The moving head of a plate-handling robot has two side frames, and their edges need a smooth skin that keeps fingers and dust out of the gears. The frames' outer faces are 77 mm apart and their outline is a 70 mm radius about the swing axis below, straight sides, corners of 40 mm radius and a shallow crown 144 mm above the axis; each edge has M2.5 threads at 0° and 60° from straight down, 34.25 mm from the middle plane. At its lowest the head sinks into a hollow of 76 mm radius, while a fixed column, from 27 to 55 mm beside the axis on the 60° side and with a 1.6 mm cable on its inner face, passes up into the head; 150 a year.

One strip of 2 mm aluminium 5052, cut by laser and rolled round the outline, covers both frames without a seam on top. At 150 a year rolls are enough, and the alloy takes the 40 mm corners easily. Its outside radius is 72 mm, which leaves 4 mm in the hollow.

The strip is open from 15° to 55° for the column. Its edges then lie about 18 and 57 mm beside the axis, so the column passes with 2 mm on the outer side and over 6 mm beside the cable.

At this gap the strip does not keep fingers and dust out. With the head raised, 37 by 39 mm stay open in front of the column, with only the lift's 10 mm screw in the way, and the large gear's teeth run 19 mm inside. The strip cannot close this, as the lift's housing, 27 by 28 mm, enters there when the head sinks. So this need is not met, no shape of the shell can meet it, and the lead engineer must choose between two remedies before the shell is made. One is an interlocked guard that stops the robot's drives before a hand can reach the head; it must also cover the robot's two ends, where the arms hand plates out, and the rack openings above. The other is a fixed wall inside the head, between the housing's way and the gears; but only 1.5 mm lies between the housing and the large gear, so the housing must first be made narrower. The guard is the surer, as it needs no room in the head. With either, dust still enters, and the gears must be cleaned at each service. The shell below stays the same for both.

A rolled strip springs open at its ends, and that is where the four screws hold it: 15° and 5° from the two edges. Their heads are countersunk, 1.4 mm deep in the 2 mm sheet, so nothing stands out into the hollow. The width is 77 mm, flush with the frames.

CAD program (CadQuery, mm):

```python
"""Head shell. Wraps the cheeks, and is screwed to their edges at both its ends."""

import math
import cadquery as cq

BOTH = (-1, 1)
CLEAR = {2: 2.4, 2.5: 2.9, 3: 3.4, 4: 4.5, 5: 5.5, 6: 6.6}
SUNK_HEAD = 2.24  # ISO 10642, in diameters
HEAD_R = 72
HEAD_TOP = 146
CROWN_R = 140
CORNER_R = 42
CROWN_ANGLE = 16
HEAD_X = 40.5
HEAD_SHEET = 2
SHELL_GAP = (15, 55)  # degrees from straight down, where the column passes
CHEEK_X = (30, HEAD_X - HEAD_SHEET)
SHELL_SCREWS = (0, 60)


def countersink(part, plane, points, size, depth):
    head = round(SUNK_HEAD * size + 0.05, 1)
    return part.copyWorkplane(cq.Workplane(plane)).pushPoints(points).cskHole(CLEAR[size], head, 90, depth)


def polar(radius, degrees):
    return radius * math.cos(math.radians(degrees)), radius * math.sin(math.radians(degrees))


def head_body(inset=0):
    r, slope = HEAD_R - inset, math.radians(CROWN_ANGLE)
    apex = HEAD_TOP - CROWN_R + (CROWN_R - inset) / math.cos(slope)
    corner = apex - r * math.tan(slope)
    return (
        cq.Workplane("YZ")
        .moveTo(r, 0)
        .lineTo(r, corner)
        .lineTo(0, apex)
        .lineTo(-r, corner)
        .lineTo(-r, 0)
        .threePointArc((0, -r), (r, 0))
        .close()
        .extrude(CHEEK_X[1], both=True)
        .edges("|X").edges(">>Z[-2]").fillet(CORNER_R - inset)
        .edges("|X").edges(">Z").fillet(CROWN_R - inset)
    )


gap = (
    cq.Workplane("YZ")
    .polyline([(0, 0), *[polar(2 * HEAD_R, angle - 90) for angle in SHELL_GAP]])
    .close()
    .extrude(CHEEK_X[1], both=True)
)
part = head_body().cut(head_body(HEAD_SHEET)).cut(gap)

screw_points = [(s * sum(CHEEK_X) / 2, 0) for s in BOTH]
for angle in SHELL_SCREWS:
    plane = cq.Plane(
        origin=(0, *polar(HEAD_R, angle - 90)),
        xDir=(1, 0, 0),
        normal=(0, *polar(1, angle - 90)),
    )
    part = countersink(part, plane, screw_points, 2.5, HEAD_SHEET + 1)

result = part
```
